When a pool robot sinks, a flap in its deck must float open to let trapped air out. This part, 40,000 a year, carries the flap and its foam float, 18 × 48 × 8 mm, and hinges both. With x outward from the robot's centre and z up from the floor, the hinge axis runs along y at x = 97, z = 114, in two open bearings 4.4 mm wide that stand at y = ±60 to ±62. The bearings open downward. A 9 mm washer at y = ±67.5, its top at z = 111.8, keeps each pin in, so the pins must reach past y = ±63; there is room for them up to ±64.5. The flap comes down on two 6.3 mm bosses, which end at z = 109, x = 115.3, y = ±33.1, and take 2.9 mm screws from below. It may rise by 16°; the deck's underside, at about z = 118, is there to stop it. The filter's ribs reach up to z = 88. Only the float's 0.07 N lifts it all.

With 0.07 N of lift, the part must weigh almost nothing under water. ABS is barely denser than water, and it moulds with thin walls.

The body is an open tray with 2 mm walls, from z = 90 to 100, clear of the filter's ribs. It lies well outside the hinge, at 108 to 138 mm radius, which gives the foam its lever. The foam fills its depth to the rim.

Two ears rise from the ends to the hinge and carry 4 mm trunnions, which leave 0.4 mm of play in the bearings. They end at y = ±64.25, and so reach 1.25 mm over the washers that keep them in. The ears' tips reach out to x = 111.2 at the top. At 16° they have risen by 14.2 × sin 16° = 3.9 mm and meet the deck, so no separate stop is needed.

Two hollow posts reach up to the flap's bosses. The screws go up inside them, and their heads bear on a 2 mm floor just under the joint, so short screws will do.

CAD program (FreeCAD, mm):

```python
"""Vent box."""

import math

import FreeCAD as App
import Part
from FreeCAD import Vector

PASSAGE = 3.2
VENT_PIVOT = (97, 114)
VENT_ARM_Y = 58
VENT_BOX_R, VENT_BOX_BOTTOM, VENT_BOX_TOP, VENT_STOP_X = (108, 138), 90, 100, 111.4
VENT_SCREW_AT, VENT_SEAT_Z = (120, 16), 109
VENT_KEEPER_Y = VENT_ARM_Y + 9.5
VENT_PIN_D = 4


def polar(r, angle):
    return r * math.cos(math.radians(angle)), r * math.sin(math.radians(angle))


def lean(height, draft=1.0):
    return height * math.tan(math.radians(draft))


def block(xs, ys, zs, draft=1.0):
    """A box between two x, two y and two z, narrowing from the first z to the second."""
    (x0, x1), (y0, y1) = sorted(xs), sorted(ys)
    wires = []
    for z in zs:
        d = lean(abs(z - zs[0]), draft)
        wires.append(Part.makePolygon([
            Vector(x0 + d, y0 + d, z),
            Vector(x1 - d, y0 + d, z),
            Vector(x1 - d, y1 - d, z),
            Vector(x0 + d, y1 - d, z),
            Vector(x0 + d, y0 + d, z),
        ]))
    return Part.makeLoft(wires, True, True)


def peg(d, z0, z1, draft=1.0):
    """A round boss or hole of diameter d at z0, narrowing toward z1."""
    return Part.makeCone(d / 2, d / 2 - lean(z1 - z0, draft), z1 - z0, Vector(0, 0, z0))


def both(size):
    return -size / 2, size / 2


def vent_box_sides(t=0.0):
    return block((0, 200), both(2 * VENT_ARM_Y + 3 - 2 * t), (VENT_PIVOT[1], VENT_BOX_BOTTOM - 1), 0.7)


def vent_box_shape(t=0.0):
    (r0, r1), height = VENT_BOX_R, VENT_BOX_TOP - VENT_BOX_BOTTOM
    bottom = VENT_BOX_BOTTOM + t
    base = Vector(0, 0, bottom)
    ring = Part.makeCone(r1 - t - 1.2, r1 - t, height, base)
    ring = ring.cut(Part.makeCone(r0 + t + 0.2, r0 + t, height, base))
    rims = [e for e in ring.Edges if abs(e.CenterOfMass.z - bottom) < 1e-4]
    ring = ring.makeFillet(2.5 - t, rims)
    return ring.common(vent_box_sides(t))


VENT_SCREWS = [polar(VENT_SCREW_AT[0], s * VENT_SCREW_AT[1]) for s in (-1, 1)]

pivot_x, pivot_z = VENT_PIVOT
box = vent_box_shape().cut(vent_box_shape(2))
for side in (-1, 1):  # ears with trunnions; their tips stop the flap under the deck
    ear = block((pivot_x - 2.6, VENT_STOP_X), (side * (VENT_ARM_Y - 1.6), side * 70), (VENT_BOX_BOTTOM + 1.5, pivot_z), 0.6)
    box = box.fuse(ear.common(vent_box_sides()))
    pin_y0, pin_y1 = VENT_ARM_Y - 1, VENT_KEEPER_Y - 3.25
    box = box.fuse(Part.makeCylinder(VENT_PIN_D / 2, pin_y1 - pin_y0, Vector(pivot_x, side * pin_y0, pivot_z), Vector(0, side, 0)))
for x, y in VENT_SCREWS:
    at = Vector(x, y, 0)
    box = box.fuse(peg(10.6, VENT_BOX_BOTTOM + 1, VENT_SEAT_Z).translated(at))
    box = box.cut(peg(7, VENT_BOX_BOTTOM, VENT_SEAT_Z - 2).translated(at))
    box = box.cut(Part.makeCylinder(PASSAGE / 2, VENT_SEAT_Z - VENT_BOX_BOTTOM, Vector(x, y, VENT_BOX_BOTTOM)))

result = box.removeSplitter()
Part.show(result)
```
